Please design the fixed half of an eyeglass hinge, two per pair, 400,000 a year. It joins a moulded polycarbonate end piece to a folding arm.

Datum is the pivot, a vertical axis; y points back towards the ear. The arm carries a fork with ears 3.6 mm across and a slot 1.515 mm high, centred on your mid-height to within 0.01 mm. An M1.6 screw passes through both and clamps the fork on your faces, so they are the friction surfaces that hold the arm. The flat back of the end piece is at y -3.5. Plastic is available from there to y -7.9, from 2.9 mm inboard of the pivot to 7 mm outboard, and 3.5 mm up and down, with the inboard corners rounded to 4 mm. Keep at least 0.8 mm of it round whatever anchors you.

When the arm is forced outward the fork pulls you straight back with up to 45 N. Sweat reaches the hinge.

The part is a single flat outline, so it can be blanked from nickel silver strip rolled to 1.5 mm. That leaves 0.015 mm of play in the fork and gives two smooth friction faces. Nickel silver withstands sweat, though its nickel release needs testing.

The eye is 3.6 mm across, like the ears. Its 1.65 mm bore leaves a section of 2.9 mm², so 45 N gives 15 MPa. The bore is drilled, since the wall round it is only 0.98 mm, too thin to pierce cleanly in this strip.

The end piece is moulded round the foot. The sides run parallel for about 0.3 mm past the plastic's back face, to seal the mould's pocket. Then the foot narrows from 3.6 to 2.4 mm and widens again, and plastic in the waist blocks pull-out: 45 N on 1.8 mm² of shoulder is 25 MPa. The foot ends at y -6.9, which leaves 1 mm of plastic ahead. Its corners are rounded 0.3 mm to spare the polycarbonate.

CAD program (FreeCAD, mm):

```python
"""Front hinge."""

import FreeCAD as App
import Part
from FreeCAD import Vector

KNUCKLE_R, KNUCKLE_T, KNUCKLE_BORE = 1.8, 1.5, 1.65
FRONT_FOOT = [(KNUCKLE_R, -4), (1.2, -4.4), (1.2, -5.2), (KNUCKLE_R, -5.6), (KNUCKLE_R, -6.9)]
FOOT_R = 0.3


def front_hinge_blank():
    """One eye on a waisted foot, which the end piece is moulded round."""
    z = -KNUCKLE_T / 2
    points = [(-KNUCKLE_R, 0), *[(-x, y) for x, y in FRONT_FOOT], *FRONT_FOOT[::-1], (KNUCKLE_R, 0)]
    foot = Part.makePolygon([Vector(x, y, z) for x, y in points])
    eye = Part.Arc(Vector(KNUCKLE_R, 0, z), Vector(0, KNUCKLE_R, z), Vector(-KNUCKLE_R, 0, z)).toShape()
    blank = Part.Face(Part.Wire([*foot.Edges, eye])).extrude(Vector(0, 0, KNUCKLE_T))
    # only the upright edges have their centre at mid-thickness
    corners = [e for e in blank.Edges if abs(e.CenterOfMass.z) < 1e-6 and e.CenterOfMass.y < -1]
    return blank.makeFillet(FOOT_R, corners)


bore = Part.makeCylinder(KNUCKLE_BORE / 2, KNUCKLE_T + 2, Vector(0, 0, -KNUCKLE_T / 2 - 1))
result = front_hinge_blank().cut(bore)
Part.show(result)
```
